Inductive switches along a track tell the drive when its carriage nears an end. They need a metal target under the carriage, which is 310 mm long and stops with its middle 759.5 mm from the track's middle. At each end one switch stands 640 mm and another 896 mm from the track's middle. Each must stay covered from the moment the carriage's leading end reaches it until the carriage stops. The sensing faces are 18 mm long and 16 mm wide, work up to 8 mm on any metal, and pass 4 mm below. Two blocks, 64 mm long and flush with the carriage's ends, carry the target in rebates 24.5 mm wide and 4 mm deep, each with two M4 threads at 108 and 138 mm from the carriage's middle. The rebates are open at the blocks' outer sides; the threads lie 12 mm in from there, and the middle of the sensing faces 14 mm. Nothing may project below the blocks. Sixty a year.

At the stop, the inner switch lies 119.5 mm behind the carriage's middle and the outer one 136.5 mm ahead of it. A target that also starts at the leading end must run nearly the full length, so I make one strip of 310 mm, which works the same at both ends of the track.

It is 24 mm wide, to cover the 16 mm sensing faces and fit the 24.5 mm rebates, and 4 mm thick, so it lies flush with the blocks. Four M4 countersunk screws keep the underside flat for the 4 mm gap.

The switches see any metal, so 6061-T6 will do. Between the inner screws, 216 mm apart, the strip sags about 0.01 mm under its own weight and needs no support. It is laser-cut, then drilled and countersunk in a jig.

The part in CadQuery (millimetres):

```python
"""Switch flag. Spans both blocks (the belt anchors), flush with their undersides.
x = 0 at the carriage's middle, y = 0 at the track's middle line; the strip's underside is at z = 25."""

import cadquery as cq

CLEARANCE = {2.5: 2.9, 3: 3.4, 4: 4.5, 5: 5.5, 6: 6.6, 8: 9, 10: 11}
CONE_HEAD = 2.24
CARRIAGE_L = 310
ANCHOR_L = 64
ANCHOR_OUT = 74
ANCHOR_Z = 25
ANCHOR_SCREW_X = 15
ANCHOR_X = (CARRIAGE_L - ANCHOR_L) / 2
FLAG_W, FLAG_T = 24, 4

FLAG_Y = ANCHOR_OUT - FLAG_W / 2
FLAG_SCREWS = [(x + dx, 0) for x in (-ANCHOR_X, ANCHOR_X) for dx in (-ANCHOR_SCREW_X, ANCHOR_SCREW_X)]

# Countersunk holes for screws whose flat heads end flush with the strip's underside.
flag = (
    cq.Workplane("XY", origin=(0, FLAG_Y, ANCHOR_Z))
    .box(CARRIAGE_L, FLAG_W, FLAG_T, centered=(True, True, False))
    .faces("<Z")
    .workplane(origin=(0, FLAG_Y, ANCHOR_Z))
    .pushPoints(FLAG_SCREWS)
    .cskHole(CLEARANCE[4], CONE_HEAD * 4, 90)
)

result = flag
```
